Mains-powered controls on top of an oven need a removable cover over their roof and both sides, used indoors and staying below 65 °C. Heights are from the deck's top face, depths from the cabinet's front. The cover sits on the top flanges of a front and a rear panel, 113.8 mm up, and ends above side walls that are 460 mm apart outside and stop 1.2 mm below the deck's face. M4 nuts wait for it in deck lips 457.6 mm apart outside, 9 mm up at 42, 214, 386 and 558 mm back; in the front panel's flange at ±146 mm from centre, 58 mm back; and in the vented rear panel, whose outer face is 570 mm back, 103 mm up at −170 and 35 mm from centre. The year's output is 400 ovens, one cover each.

Roof and sides come off together for service, so I fold them as one U from 1.2 mm DC01 steel. At 400 a year, laser and press brake need no special tools. An earth tab is welded inside before powder coating, because the cover encloses mains wiring.

The sides are 115.6 mm deep. They overlap the deck's edge but stop 0.6 mm above the walls, so the hood seats on the two panels' flanges and does not rub on the coated walls.

At the back a 20 mm lip folds down over the outside of the rear panel. Two screws through it steady that panel's upper edge. The lip is 420 mm wide and stops 20 mm short of each side, so the folds do not meet at the corners.

The twelve screw holes are 4.5 mm, plain clearance for M4, as all the threads are in the neighbours. There are no vents in the roof: the rear panel has them, and a spill on top stays off the electronics.

The part in build123d (millimetres):

```python
"""Hood. Its origin is mid-width at the cabinet's front, on the roof's top face, 115 mm above the deck's top face; y runs back, z up.
DECK_Z, TOP_Z and HOOD_SCREW_Z are heights above the bench."""

from build123d import *

UP = (0, 0, 1)
CUT = Mode.SUBTRACT
WIDTH, DEPTH = 460, 570
DECK_Z = 535
TOP_Z = 650
SHEET = 1.2
LIP = 20
RELIEF = 3 * SHEET
HALF = WIDTH / 2
HOOD_SCREW_YS, HOOD_SCREW_Z = [42 + 172 * i for i in range(4)], 544
TOP_SCREW_XS, TOP_SCREW_Y = (-146, 146), 58
CLEAR_M4 = 4.5
GAUGE_X = 35
INLET_X = -170
LIP_SCREWS = [(x, TOP_Z - 12) for x in (INLET_X, GAUGE_X)]


def folded(plane, corners, start, end, t=SHEET, r=None):
    """Bent sheet: its outside corners, anticlockwise in the plane, extruded from start to end."""
    outside = [Vector(p) for p in corners]
    normals = [Vector(UP).cross(b - a).normalized() for a, b in zip(outside, outside[1:])]
    inside = [p + (m + n) * t / (1 + m.dot(n)) for p, m, n in zip(outside, normals[:1] + normals, normals + normals[-1:])]
    with BuildPart(mode=Mode.PRIVATE) as sheet:
        prism(plane, outside + inside[::-1], start, end)
        for points, radius in ((inside, r or t), (outside, (r or t) + t)):
            middles = [plane.offset((start + end) / 2).from_local_coords(p) for p in points[1:-1]]
            fillet([e for e in sheet.edges() if e.center() in middles], radius)
    add(sheet.part)


def prism(plane, corners, start, end, mode=Mode.ADD):
    with BuildSketch(plane.offset(start)) as section:
        Polygon(*corners, align=None)
    extrude(section.sketch, end - start, dir=plane.z_dir, mode=mode)


def holes(plane, places, d, reach=2 * SHEET):
    with BuildSketch(plane) as pattern:
        with Locations(*places):
            Circle(d / 2)
    extrude(pattern.sketch, reach, both=True, mode=CUT)


def block(w, h, start, end, places=((0, 0),), r=0, mode=Mode.ADD):
    with BuildSketch(Plane.XY.offset(start)) as section:
        with Locations(*places):
            RectangleRounded(w, h, r) if r else Rectangle(w, h)
    extrude(section.sketch, end - start, mode=mode)


drop = DECK_Z - SHEET / 2 - TOP_Z
with BuildPart() as hood:
    folded(Plane.XZ, [(HALF, drop), (HALF, 0), (-HALF, 0), (-HALF, drop)], -DEPTH, 0)
    block(WIDTH - 2 * LIP + RELIEF, 2 * RELIEF, -SHEET, 0, [(0, DEPTH)], mode=CUT)
    folded(Plane.YZ, [(DEPTH + SHEET, -LIP), (DEPTH + SHEET, 0), (DEPTH - LIP, 0)], LIP - HALF, HALF - LIP)  # steadies the rear plate
    holes(Plane.XZ.offset(-DEPTH), [(x, z - TOP_Z) for x, z in LIP_SCREWS], CLEAR_M4)
    holes(Plane.YZ, [(y, HOOD_SCREW_Z - TOP_Z) for y in HOOD_SCREW_YS], CLEAR_M4, HALF)
    holes(Plane.XY, [(x, TOP_SCREW_Y) for x in TOP_SCREW_XS], CLEAR_M4)

result = hood.part
```
